A robot hand needs a soft, non-slip face on its palm, bonded to a plastic shell that is recessed to suit, with its outer face flush with the hand. From the wrist's mounting face (z) and the wrist axis (x toward the thumb, y toward the back), the palm's front lies at y −24, −25, −22, −18 and −13.8 at z 28, 46, 60, 75 and 90, where the hand is about 48, 72, 80, 83 and 83.5 mm wide; the face runs from z 28 to a top edge rising from z 92 at the little finger's side to 95 at x 0, and round that side to y 1.2 at the bottom and 6.3 at the top. On the thumb's side it meets a rubber bellows along a curve through (x, z) 10, 91; 3, 82.5; −2.5, 70; −4, 56; 4, 36 and 6.5, 24, and under it lies a touch film 24 × 20 × 0.3 mm centred at x −20, z 73; 500 a year, for dry rooms.

The face must grip, follow a curved palm and let pressure through to a thin film. Chloroprene rubber, moulded to the palm's curve, does this without being stretched into place, and 500 a year can carry a mould.

The pad is 1.3 mm thick. A pocket 0.3 mm deep in its back takes the film, so the front stays level above it.

Fourteen concentric arcs, 4.4 mm apart, groove the face for grip. Each groove is 0.9 mm wide and 0.45 deep. Over the film this leaves 1.3 − 0.3 − 0.45 = 0.55 mm of rubber at the thinnest place. The grooves stop short of the top edge and the bellows seam, so those edges keep their full thickness for bonding. A gap of 0.1 mm to the seam line lets pad and bellows lie side by side without pushing each other up.

The model, in FreeCAD:

```python
"""Palm pad."""

import math
import FreeCAD as App
import Part
from FreeCAD import Vector

PALM_ROWS = [
    (28, -24, 24, -24, 24, 4, 2.25, 1.85, 0, 2.7),
    (36, -30.8, 31, -25.3, 27, 6.5, 2.5, 2.1, 0, 2.7),
    (46, -36, 36.3, -25, 29.5, 8.5, 2.8, 2.2, 0, 2.7),
    (60, -39.5, 40, -22, 31.5, 10, 3.5, 2.4, 0, 2.7),
    (75, -41, 41.6, -18, 32.8, 10, 3.8, 2.8, 0, 2.7),
    (90, -41.75, 41.75, -13.8, 33.7, 10, 4, 3.3, 0, 2.7),
    (98, -41.75, 41.75, -11.3, 33.7, 10, 4.2, 3.6, 0.1, 2.6),
    (104, -41.75, 41.75, -7.8, 33.7, 10, 4.6, 4.2, 1, 1.7),
    (110, -41.75, 41.75, -3, 33.7, 10, 5, 5.2, 2.8, 1.5),
    (116, -41.75, 41.75, -0.2, 33.7, 10, 5, 6.2, 3.8, 1.5),
    (129, -41.75, 41.75, 0.5, 33.5, 10, 5, 6.4, 4.4, 1.5),
]
VALLEYS, VALLEY_W = (-21.3, -0.2, 20.9), 3.6
PAD_T = 1.3
GROOVE_DEPTH = 0.45
GROOVE_W = 0.9
FILM_T = 0.3
SEAM_GAP = 0.1
PAD_TOP = [(-45, 91.5), (-22, 93), (0, 95), (21, 97.5), (34, 96.5), (45, 90)]
PAD_SEAM = [(14.5, 100), (10, 91), (3, 82.5), (-2.5, 70), (-4, 56), (-1.5, 44), (4, 36), (6.5, 31), (6.5, 24)]
PAD_EDGE = ((1, 25), (7, 100))  # y and z of its edge on the side
GROOVES, GROOVE_PITCH, GROOVE_CENTRE, GROOVE_R = 14, 4.4, (-105, 150), 97
FILM = (-20, 73, 24, 20)


def sin(angle):
    return math.sin(math.radians(angle))


def cos(angle):
    return math.cos(math.radians(angle))


def even(rows, count):
    """Rows at even steps, on curves that pass through the given ones and never overshoot them."""
    steps = [math.hypot(b[0] - a[0], max(abs(v - u) for u, v in zip(a[1:4], b[1:4]))) for a, b in zip(rows, rows[1:])]
    rates = [[(v - u) / h for u, v in zip(a, b)] for a, b, h in zip(rows, rows[1:], steps)]
    slopes = [rates[0], *([2 * p * q / (p + q) if p * q > 0 else 0 for p, q in zip(a, b)] for a, b in zip(rates, rates[1:])), rates[-1]]
    out = []
    for i in range(count):
        s, k = i * sum(steps) / (count - 1), 0
        while k < len(steps) - 1 and s > steps[k]:
            s, k = s - steps[k], k + 1
        t, h = s / steps[k], steps[k]
        out.append([(1 + 2 * t) * (1 - t) ** 2 * a + t * (1 - t) ** 2 * h * p + t * t * (3 - 2 * t) * b + t * t * (t - 1) * h * q
                    for a, b, p, q in zip(rows[k], rows[k + 1], slopes[k], slopes[k + 1])])
    return out


def spaced(fine, count):
    """Points at even distances along a fine line, and that distance."""
    run = [0]
    for a, b in zip(fine, fine[1:]):
        run.append(run[-1] + (b - a).Length)
    points, i = [fine[0]], 0
    for k in range(1, count):
        s = run[-1] * k / count
        while run[i + 1] <= s:
            i += 1
        points.append(fine[i] + (fine[i + 1] - fine[i]) * ((s - run[i]) / (run[i + 1] - run[i])))
    return [*points, fine[-1]], run[-1] / count


def full(value, n):
    return math.copysign(abs(value) ** (2 / n), value) if abs(value) > 1e-9 else 0


def clamped_spline(points, first, last):
    """A cubic spline that meets the points at parameters 0, 1, 2 and so on, with the given derivatives at its ends."""
    n = len(points) - 1
    factors, rests = [0.0], [first]
    for i in range(1, n):
        factors.append(1 / (4 - factors[-1]))
        rests.append(((points[i + 1] - points[i - 1]) * 3 - rests[-1]) * factors[-1])
    slopes = [last]
    for factor, rest in zip(reversed(factors), reversed(rests)):
        slopes = [rest - slopes[0] * factor, *slopes]
    poles = [points[0], points[0] + first * (1 / 3)]
    for i in range(1, n):
        poles.append(points[i] * 2 - points[i + 1] + (slopes[i] * 2 + slopes[i + 1]) * (1 / 3))
    poles += [points[-1] - last * (1 / 3), points[-1]]
    curve = Part.BSplineCurve()
    curve.buildFromPolesMultsKnots(poles, [4] + [1] * (n - 1) + [4], [float(i) for i in range(n + 1)], False, 3)
    return curve.toShape()


def palm_body(inset=0.0):
    """The palm in front of the seam along its sides, where the hand's front and back shells meet. With an inset, a smaller body that runs past the seam and both ends."""
    rows, wires = even(PALM_ROWS, 22), []
    past = min(inset, 2) / 2
    for k, (z, x0, x1, front, _, seam, n_front, _, valley, _) in enumerate(rows):
        a, b = rows[max(k - 1, 0)], rows[min(k + 1, len(rows) - 1)]
        shrink = [inset * math.hypot(1, (b[i] - a[i]) / (b[0] - a[0])) for i in (1, 2, 3)]
        z += past * ((k == len(rows) - 1) - (k == 0)) / 2
        x0, x1, seam = x0 + shrink[0], x1 - shrink[1], seam - (SEAM_GAP / 2 - past)
        high = front + shrink[2] - seam
        lean, fine = abs(high) * math.tan(math.radians(2)), []
        for t in range(721):
            rise = full(sin(t / 4), n_front)
            x = (x0 + x1) / 2 + ((x1 - x0) / 2 - lean * rise) * full(cos(t / 4), n_front)
            fine.append(Vector(x, seam + high * rise, z))
        points, step = spaced(fine, 48)
        points = [p + Vector(0, valley * sum(math.exp(-((p.x - v) / VALLEY_W) ** 2) for v in VALLEYS), 0) for p in points]
        ways = [Vector(-lean, way * high, 0) * (step / math.hypot(lean, high)) for way in (1, -1)]
        wires.append(Part.Wire([clamped_spline(points, *ways), Part.makeLine(points[-1], points[0])]))
    return Part.makeLoft(wires, True, False, False, 8)


def through(curve_points, corners, y0=-50, y1=50):
    """An area in x and z, inside a curve and the straight lines round its corners, drawn through the palm."""
    points = [Vector(x, y0, z) for x, z in curve_points]
    curve = Part.BSplineCurve()
    curve.interpolate(points)
    sides = Part.makePolygon([points[-1], *(Vector(x, y0, z) for x, z in corners), points[0]])
    return Part.Face(Part.Wire([curve.toShape(), *sides.Edges])).extrude(Vector(0, y1 - y0, 0))


def rubber_area(margin=0.0):
    """Seen from the palm: all that is under rubber left of the seam."""
    bottom = PAD_SEAM[-1][1] + 3.5 * margin
    top = through([(x, z - 2 * margin) for x, z in PAD_TOP], [(PAD_TOP[-1][0], bottom), (PAD_TOP[0][0], bottom)])
    seam = through([(x - (SEAM_GAP + margin), z) for x, z in PAD_SEAM], [(-60, PAD_SEAM[-1][1]), (-60, PAD_SEAM[0][1])])
    return top.common(seam)


def rubber_zone(area, margin=0.0, edge=PAD_EDGE):
    """That area, as far round the sides as the rubber reaches."""
    line = [(edge[0][0], 20), *edge, (edge[-1][0], 105)]
    points = [Vector(-70, y, z) for y, z in [*((y - margin, z) for y, z in line), (-45, 105), (-45, 20)]]
    zone = Part.Face(Part.makePolygon(points + points[:1])).extrude(Vector(140, 0, 0))
    return area.common(zone)


def film_area():
    x, z, width, height = FILM
    box = Part.makeBox(width, 100, height, Vector(x - width / 2, -50, z - height / 2))
    return box.makeFillet(3, [e for e in box.Edges if e.BoundBox.YLength > 99])


pad = palm_body().common(rubber_zone(rubber_area()))
pad = pad.cut(palm_body(PAD_T))
pad = pad.cut(film_area().common(palm_body(PAD_T - FILM_T)))

rings = []
centre = Vector(GROOVE_CENTRE[0], -50, GROOVE_CENTRE[1])
for k in range(GROOVES):
    radius = GROOVE_R + k * GROOVE_PITCH
    outer = Part.makeCylinder(radius + GROOVE_W, 100, centre, Vector(0, 1, 0))
    rings.append(outer.cut(Part.makeCylinder(radius, 100, centre, Vector(0, 1, 0))))
groove_zone = rubber_zone(rubber_area(2.4), 3)
groove_floor = palm_body(GROOVE_DEPTH)
grooves = [ring.common(groove_zone).cut(groove_floor) for ring in rings]
for groove in grooves:
    pad = pad.cut(groove)

result = pad
Part.show(result)
```
